We need the pin that two gear clusters spin on inside a microscope's focus drive. It crosses a cast housing between two 5 mm walls whose outer faces are 90 mm apart. Each wall has a 4.00 mm hole, and flanges screwed on outside cover one hole wholly and the other by about half. The clusters have 4.00 mm bores and turn freely, at up to 90 rpm. They already lie in place when the pin is pushed through both walls and both bores from one side. At worst, when the drive's clutch slips, a tooth force of 35 N acts across the pin, 22 mm inside the inner face of one wall. Dry indoor air; nobody will oil it after assembly. Quantity: 150 a year.

The pin can stand still while the gears turn, so it needs no flats, grooves or clips: the flanges outside keep it in. I make it 89.4 mm long, which leaves 0.6 mm of end play between them.

At 3.96 mm diameter it has 0.04 mm of play in walls and gears. With 80 mm between the walls, 35 N at 22 mm bends it with 35 x 22 x 58 / 80 = 560 N mm, or about 92 MPa, which 303 stainless carries. It sags about 0.1 mm then, but only while the clutch slips.

Stainless needs no coating, which would eat into the fit. It is turned from bar and ground. Each end tapers to 3 mm over 1 mm, so that it finds the gear bores and the far wall blind.

CAD program (FreeCAD, mm):

```python
"""Lay shaft."""

import FreeCAD as App
import Part
from FreeCAD import Vector

STAND_HALF = 45
FINE_D = 4
FIT = 0.04


def turned(profile):
    """Revolves (diameter, z) corners about z."""
    points = [Vector(d / 2, 0, z) for d, z in profile]
    face = Part.Face(Part.makePolygon(points + points[:1]))
    return face.revolve(Vector(0, 0, 0), Vector(0, 0, 1), 360)


def shaft_profile(start, end):
    """(diameter, z) corners of a ground shaft with a lead-in at each end."""
    return [(FINE_D - 1, start), (FINE_D - FIT, start + 1), (FINE_D - FIT, end - 1), (FINE_D - 1, end)]


def shaft(start, end):
    return turned([(0, start), *shaft_profile(start, end), (0, end)])


def make_lay_shaft():
    return shaft(0.3 - STAND_HALF, STAND_HALF - 0.3)


result = make_lay_shaft()
Part.show(result)
```
